Four sliding bolts, two to a cam, lock the door of a wafer pod into its frame. That makes 120,000 a year.

Lengths in mm from the cam's axis; depth from the bolt's bearing face:
- A PPS cam drives the bolt through a track 6.3 wide and 3 deep, which begins 0.3 in front of that face. The follower moves from 21.2 (open) to 30 (locked).
- Guides of polycarbonate, at 55 and 120, leave 26.4 across and 4.4 in thickness.
- The door's edge is at 153.0. The frame's wall, on which the bolt bears, begins at 154.2; its pocket is open outward.
- Open, the bolt must lie within the door's edge.
- As it locks, it must draw the door in by at least 2.5 against its seal and springs.
- Load when locked: 47 N, square to the bearing face.
- It runs dry; washing at 60 °C.

Running dry against polycarbonate and PPS asks for a third, slippery plastic: acetal.

The bolt is 26 mm wide and 4 mm thick. Locked, its tip stands at 161.5; open, at 152.7, just inside the door's edge. The last 5 mm carry a ramp 2.8 mm deep, which pulls the door in. Behind the ramp, 2.3 mm of flat face remains on the frame, so the locked load doesn't push the bolt back.

47 N acts about 2.3 mm outside the door's edge. The section there is solid: 108 / 69 mm³ gives 1.6 MPa. Further in, where the cored length begins, two thirds of that moment on 33 mm³ gives about 2 MPa. Thickness follows from stiffness and guiding, not strength.

Two grooves, 2 mm deep, core the long middle so that it cools evenly. The follower is a moulded pin, 6 mm across and 3.3 mm long, with a small hole behind it against sinking. The mould parts at the bearing face and up the ramp, and needs no slide.

CAD program (build123d, mm):

```python
"""Latch arm."""

import math
from functools import cache
from build123d import *

CUT = Mode.SUBTRACT
DRAFT = 1
DOOR_H = 307
CAM_Z = 5.7
PIN_D = 6
PIN_OUT = 30
ARM_W = 26
ARM_Z = 9
ARM_T = 4
ARM_TIP = DOOR_H / 2 + 8
RAMP = [(ARM_TIP - PIN_OUT + y, z) for y, z in [(-5, 0), (0, 0), (0, 2.8)]]  # deeper than the 2.5 by which the door must be drawn in


def outline(points, plane=Plane.XY):
    """A sketch through the points; a third number rounds that corner."""
    clockwise = sum(a[0] * b[1] - a[1] * b[0] for a, b in zip(points, points[1:] + points[:1])) < 0
    with BuildSketch(plane) as sketch:
        Polygon(*[p[:2] for p in (points[::-1] if clockwise else points)], align=None)
        for p in points:
            if len(p) == 3:
                fillet(sketch.vertices().sort_by_distance((*p[:2], 0))[0], p[2])
    return sketch.sketch


def both_sides(half):
    """Closes the +X half of an outline by its mirror image."""
    return half + [(-p[0], *p[1:]) for p in reversed(half)]


def turned(profile):
    """A solid of revolution about Z from (radius, z) points."""
    with BuildPart() as part:
        revolve(outline(profile, Plane.XZ), Axis.Z)
    return part.part


def peg(d, root, end, draft=DRAFT):
    """A round boss or cored hole, d across at its root."""
    return turned([(0, root), (d / 2, root), (d / 2 - abs(end - root) * math.tan(math.radians(draft)), end), (0, end)])


def drafted(plan, root, end, draft=DRAFT, blend=0):
    """A sketch drawn up or down from z = root, narrowing toward z = end, where blend rounds its edge."""
    with BuildPart() as part:
        extrude(plan, abs(end - root), taper=draft)
        if blend:
            fillet(part.edges().group_by(Axis.Z)[-1], blend)
    return Pos(Z=root) * (part.part if end > root else part.part.mirror(Plane.XY))


def pad(x, y, w, h, root, end, draft=DRAFT):
    """A drafted block or pocket about (x, y), w by h at its root."""
    return Pos(x, y) * drafted(outline(both_sides([(w / 2, -h / 2), (w / 2, h / 2)])), root, end, draft)


@cache
def make_latch_arm():
    """The follower pin stands at the origin; the face that bears in the frame is z = 0."""
    tip, half = ARM_TIP - PIN_OUT, ARM_W / 2
    with BuildPart() as part:
        extrude(outline(both_sides([(6, -5, 3), (half, 12), (half, tip, 3)])), ARM_T, taper=DRAFT)
        # The ramp draws the door onto its gasket
        extrude(outline(RAMP, Plane.YZ), half, both=True, mode=CUT)
        add([pad(x, tip / 2 - 2, 8, tip - 36, ARM_T, 2, 3) for x in (-5.5, 5.5)], mode=CUT)
        end = CAM_Z - ARM_Z
        add(turned([(0, 0), (PIN_D / 2, 0), (PIN_D / 2, end + 0.4), (PIN_D / 2 - 0.4, end), (0, end)]))
        add(peg(2.5, ARM_T, -1.5), mode=CUT)
    return part.part


result = make_latch_arm()
```
